Welding spatter and dust must stay out of the belt drives on both sides of a robot's wrist fork, and the fork has to pass a 200 mm gap, so nothing may stand more than 38 mm off its side face. On that face, measured from the wrist axis, are M5 threads at 229, 145 and 61 mm back, 39 above and below, and at 23 ahead, 38 above and below. Inside, a belt 47 mm across its pulleys runs 9.5 mm above the face, pulley rims are Ø48.4, and on the wrist axis an Ø20 hub with its end screw reaches 22 mm; one design should fit both sides, 800 a year.

Spatter would mark or melt a plastic cover, so it is aluminium. At 800 a year a pressure-casting die is hard to pay for; an A356 sand casting with 4 mm walls does the job, with only the rim, the screw holes and their seats, and one small relief machined.

The cover stands 26 mm off the fork, which leaves 12 mm per side in the gap. Its inner face is 22 mm up, just where the hub's end screw ends. A relief Ø25 and 1 mm deep over the wrist axis gives the clearance there, instead of a taller cover everywhere.

The sides slope inward to a smaller crown, which sheds dust and leaves the sand easily. The eight screws sit in pockets open to the side, with 4 mm of metal under each head, so no head stands proud. Holes and outline are the same above and below, so the cover turns over to fit the other side.

The model, in build123d:

```python
"""Fork cover, drawn where it sits on the fork: x runs forward, with the wrist axis at x = 680, z = 0; y runs outward, with the fork's side face at y = 62."""

import math
from dataclasses import dataclass
from types import SimpleNamespace as Sizes
from build123d import *

WAYS = {"+x": (1, 0, 0), "-x": (-1, 0, 0), "+y": (0, 1, 0), "-y": (0, -1, 0), "+z": (0, 0, 1), "-z": (0, 0, -1)}
FOREARM = 680
BEND = (FOREARM, 0)
DRAFT = 1.5
STOCK = 3
LEAD = 0.5
PITCH = {3: 0.5, 4: 0.7, 5: 0.8, 6: 1, 8: 1.25, 10: 1.5, 12: 1.75, 14: 2}
TAP_DRILL = {3: 2.5, 4: 3.3, 5: 4.2, 6: 5, 8: 6.8, 10: 8.5, 12: 10.2, 14: 12}
CLEAR = {3: 3.4, 4: 4.5, 5: 5.5, 6: 6.6, 8: 9, 10: 11, 12: 13.5, 14: 15.5}
MOTOR_40 = Sizes(frame=40, corner=54, flange=5, lengths=(50, 34, 18), cap=36, spigot=(30, 2.5), pcd=46, hole=4.5, screws=2, shaft=(8, 25), key=3, plug=8)
FORK_Y = 62
COVER_Y = 88
COVER_WALL = 4
COVER_SEAT = 66
CHEEK = [(445, -20, 12), (450, -37, 8), (702, -33, 12), (722, -12, 16), (722, 12, 16), (702, 33, 12), (450, 37, 8), (445, 20, 12)]
CROWN = [(456, -14, 10), (470, -26, 8), (690, -22, 12), (699, -8, 12), (699, 8, 12), (690, 22, 12), (470, 26, 8), (456, 14, 10)]
COVER_SCREWS = [(x, side * z) for x, z in ((451, 39), (535, 39), (619, 39), (703, 38)) for side in (1, -1)]
WRIST_PULLEY = Sizes(teeth=28, d=43.42, bore=8, hub=20, wide=8, screw=3, key=MOTOR_40.key)
SMALL_BEARING = (8, 16, 5, 10.6)
CLIP_RIM = 2.5
CUT = Mode.SUBTRACT


def across(axis, level):
    """The sketch plane square to an axis; its coordinates are (y, z), (x, z) or (x, y)."""
    return {"x": Plane.YZ.offset(level), "y": Plane.XZ.offset(-level), "z": Plane.XY.offset(level)}[axis]


def outline(circles, grow=0.0):
    """The sketch that a string takes anticlockwise round circles (u, v, r); a negative r is a hollow corner."""
    rounds = [(Vector(u, v), r + grow) for u, v, r in circles]
    if len(rounds) == 1:
        return Face(Wire.make_circle(rounds[0][1], Plane(rounds[0][0])))
    turns = [math.atan2((b - a).Y, (b - a).X) - math.acos((r - s) / (b - a).length) for (a, r), (b, s) in zip(rounds, rounds[1:] + rounds[:1])]
    on = lambda k, t: rounds[k][0] + Vector(math.cos(t), math.sin(t)) * rounds[k][1]
    edges = []
    for k, (_, r) in enumerate(rounds):
        sweep = (turns[k] - turns[k - 1]) % math.copysign(math.tau, r)
        edges += [Edge.make_three_point_arc(on(k, turns[k - 1]), on(k, turns[k] - sweep / 2), on(k, turns[k])),
                  Edge.make_line(on(k, turns[k]), on((k + 1) % len(rounds), turns[k]))]
    return Face(Wire(edges))


def prism(axis, sketch, a, b):
    """A sketch, a list of corner circles or a list of corners, extruded along an axis from a to b."""
    if isinstance(sketch, list):
        sketch = outline(sketch) if len(sketch[0]) == 3 else Face(Wire.make_polygon(sketch))
    return Solid.extrude(across(axis, a) * sketch, Vector(WAYS["+" + axis]) * (b - a))


def boss(axis, circles, root, tip, edge=0.0, draft=DRAFT):
    """A drafted extrusion that has the circles' outline at its tip, with a rounded edge there."""
    grow = abs(tip - root) * math.tan(math.radians(draft))
    face, way = across(axis, root) * outline(circles, grow), Vector(WAYS["+" + axis]) * (tip - root)
    solid = Solid.extrude_taper(face if face.normal_at().dot(way) > 0 else -face, way, draft)
    return solid.fillet(edge, solid.faces().sort_by(Axis((0, 0, 0), way))[-1].edges()) if edge else solid


def rod(axis, d, a, b, at=(0, 0)):
    return prism(axis, [(*at, d / 2)], a, b)


def turned(profile, axis="z", at=(0, 0)):
    """A closed profile of (diameter, level), revolved about an axis."""
    corners = [across(axis, level).from_local_coords((at[0] + d / 2, at[1])) for d, level in profile]
    return Solid.revolve(Face(Wire.make_polygon(corners)), 360, Axis(across(axis, 0).from_local_coords(tuple(at)), WAYS["+" + axis]))


def sign(way):
    return 1 if way[0] == "+" else -1


@dataclass
class Flat:
    """A face that is milled right across the piece."""
    way: str
    level: float

    def shapes(self):
        return [rod(self.way[1], 2000, self.level, self.level + sign(self.way) * 20)]


@dataclass
class Pocket:
    """A bore, seat or pocket that opens toward way. lead: its mouth is chamfered; island: a spigot that stays in it; ramp: the chamfer's length and angle."""
    way: str
    top: float
    floor: float
    circles: list
    lead: bool = False
    through: bool = False
    island: float = 0
    ramp: tuple = (LEAD, 45)

    def shapes(self):
        axis, up, (*at, r) = self.way[1], sign(self.way), self.circles[0]
        if self.island:
            inner = [(self.island, self.floor), (self.island, self.top - up * LEAD), (self.island - 2 * LEAD, self.top)]
            return [turned([*inner, (2 * r, self.top), (2 * r, self.floor)], axis, at)]
        if self.lead:
            long, wide = self.ramp[0], self.ramp[0] * math.tan(math.radians(self.ramp[1]))
            return [turned([(0, self.floor), (2 * r, self.floor), (2 * r, self.top - up * long), (2 * (r + wide), self.top), (0, self.top)], axis, at)]
        return [prism(axis, self.circles, self.floor, self.top)]


def bore(way, top, floor, d, at=(0, 0), lead=True, **more):
    return Pocket(way, top, floor, [(*at, d / 2)], lead, **more)


@dataclass
class Holes:
    """Like holes that open toward way. kind: drill, tap or ream; sink: a counterbore's diameter and depth; cone: a countersink's diameter."""
    way: str
    top: float
    spots: list
    d: float
    depth: float
    kind: str = "drill"
    through: bool = False
    sink: tuple = ()
    cone: float = 0
    chip_room: float = 1.5  # drilled past a reamer
    point: float = 140

    @property
    def drill(self):
        """Diameter and depth of the drilled hole."""
        d, more = (TAP_DRILL[self.d], 3 * PITCH[self.d]) if self.kind == "tap" else (round(self.d - 0.2, 1), self.chip_room) if self.kind == "ream" else (self.d, 0)
        return d, self.depth + (0 if self.through else more)

    def shapes(self):
        d, deep = self.drill
        mouth = [(self.sink[0], 0), self.sink, (self.d, self.sink[1])] if self.sink else [(self.cone, 0), (self.d, (self.cone - self.d) / 2)] if self.cone else [(self.d, 0)]
        end = [(0, self.depth)] if self.through else [(d, self.depth), (d, deep)] * (d < self.d) + [(0, deep + d / 2 / math.tan(math.radians(self.point / 2)))]
        profile = [(wide, self.top - sign(self.way) * down) for wide, down in [(0, 0), *mouth, (self.d, self.depth), *end]]
        return [turned(profile, self.way[1], at) for at in self.spots]


def clearance(way, top, spots, screw, depth, **more):
    return Holes(way, top, spots, CLEAR[screw], depth, through=True, **more)


def machine(cuts):
    """Takes faces, seats and holes off the part that is being built."""
    if cuts:
        add([shape for cut in cuts for shape in cut.shapes()], mode=CUT)


COVER_CUTS = [Flat("-y", FORK_Y), clearance("-y", FORK_Y, COVER_SCREWS, 5, COVER_SEAT - FORK_Y),
              bore("-y", COVER_Y - COVER_WALL, COVER_Y - COVER_WALL + 1, WRIST_PULLEY.hub + 5, BEND, lead=False),  # clears the pulley's hub
              *(Pocket("+y", COVER_Y, COVER_SEAT, [(x, z, 5), (x, z + math.copysign(8, z), 7)]) for x, z in COVER_SCREWS)]


def cover_skin(wall=0.0):
    """The fork cover's faceted outside or, with a wall, its inside."""
    levels = [(FORK_Y - STOCK - bool(wall), CHEEK, 0.1 - wall), (FORK_Y + 8 - wall / 2, CHEEK, -0.4 - wall), (COVER_Y - wall, CROWN, -0.7 * wall)]
    return Solid.make_loft([across("y", y) * outline(circles, grow).outer_wire() for y, circles, grow in levels], ruled=True)


def cover_room():
    return cover_skin(COVER_WALL).cut(*(boss("y", [(x, z, 7.5), (x, z + math.copysign(8, z), 10)], COVER_Y, FORK_Y - 6) for x, z in COVER_SCREWS))


def mouth(bearings):
    return bearings[1] + SMALL_BEARING[2] + CLIP_RIM


skin = cover_skin()
room = cover_room()
cuts = COVER_CUTS

with BuildPart() as piece:
    add(skin)
    add(room, mode=CUT)
    machine(cuts)

result = piece.part
```
